This piece leads the water smoothly onto the hub of a small ducted thruster, and it covers what sticks out there.

Datum: the centre of the flat face it stands on, z forward into the flow. The hub behind is 46 mm across. A turning collar, 13 mm across, stands out to z 5.6, and its 6 mm shaft to z 7.5; neither may rub. Two M3 threads lie at x ±14.5, from z -15.5 to -20.5, with clear holes down to them. The motor's lead, 9 mm thick, comes through the face at y 14.5 and must leave forward, bent outward by 25°.

Water arrives at up to 5 m/s, with weed and sand in it, salt or fresh, and the boat lies in the sun between jobs. Count on 240 a year.

The load is small: 5 m/s makes 12.5 kPa, or 21 N over the 46 mm face. Shape matters more, and with two cross cuts and 240 a year I print it in ASA, which bears the sun. It stands on its flat base in fine layers of 0.15 mm.

The outside begins at the hub's 23 mm radius, parallel to the flow, and curves in to a rounded tip some 36 mm ahead. A pocket 16 mm wide and 9 mm deep clears collar and shaft. Its roof is a cone, so it prints without support.

M3 × 30 screws hold it. Their heads seat at z 9.5, so they reach z -20.5 and fill the thread. The flank is cut away outward from each seat, 6.5 mm wide, so that a head and key get in. A slot 10.5 mm wide, inclined by 25°, lets the lead out sideways without a sharp bend.

CAD program (CadQuery, mm):

```python
"""Nose cone."""

import math
import cadquery as cq

CLEAR = {3: 3.4, 4: 4.5, 5: 5.5}
NOZZLE_FRONT = 14
POD_R = 23
POD_SCREW_R, LEAD_R, LEAD_HOLE = 14.5, 14.5, 9.5
GRILLE_T = 1.5
NOSE_L = 36
SIDES = (1, -1)  # port, starboard

POD_SCREWS = [(s * POD_SCREW_R, 0) for s in SIDES]
NOSE_Z, NOSE_SEAT_Z = NOZZLE_FRONT + GRILLE_T, 25
LEAD_WAY = (0, math.sin(math.radians(25)), math.cos(math.radians(25)))


def ogive(length, tip):
    """The half section of the nose, its arc upright at the base."""
    run = POD_R - tip
    radius = (run**2 + length**2) / (2 * run)
    half_angle = math.asin(length / radius) / 2
    middle = (
        POD_R - radius + radius * math.cos(half_angle),
        radius * math.sin(half_angle),
    )
    return (
        cq.Workplane("XZ")
        .moveTo(tip, length)
        .lineTo(0, length)
        .lineTo(0, 0)
        .lineTo(POD_R, 0)
        .threePointArc(middle, (tip, length))
        .close()
    )


cone = ogive(NOSE_L, 6).revolve(360, (0, 0, 0), (0, 1, 0))
cone = cone.faces(">Z").edges().fillet(6)

hollow = (
    cq.Workplane("XZ")
    .polyline([(0, 0), (8, 0), (8, 9), (0, 17)])
    .close()
    .revolve(360, (0, 0, 0), (0, 1, 0))
)
screw_holes = (
    cq.Workplane("XY").pushPoints(POD_SCREWS).circle(CLEAR[3] / 2).extrude(NOSE_L)
)
screw_seats = (
    cq.Workplane("XY")
    .workplane(offset=NOSE_SEAT_Z - NOSE_Z)
    .pushPoints([(s * (POD_SCREW_R + POD_R / 2), 0) for s in SIDES])
    .slot2D(POD_R + 6.5, 6.5)
    .extrude(NOSE_L)
)
lead_slot = (
    cq.Workplane(cq.Plane(origin=(0, LEAD_R, 0), xDir=(1, 0, 0), normal=LEAD_WAY))
    .workplane(offset=-4)
    .center(0, POD_R / 2)
    .slot2D(POD_R + LEAD_HOLE + 1, LEAD_HOLE + 1, 90)
    .extrude(NOSE_L)
)

result = cone.cut(hollow).cut(screw_holes).cut(screw_seats).cut(lead_slot)
```
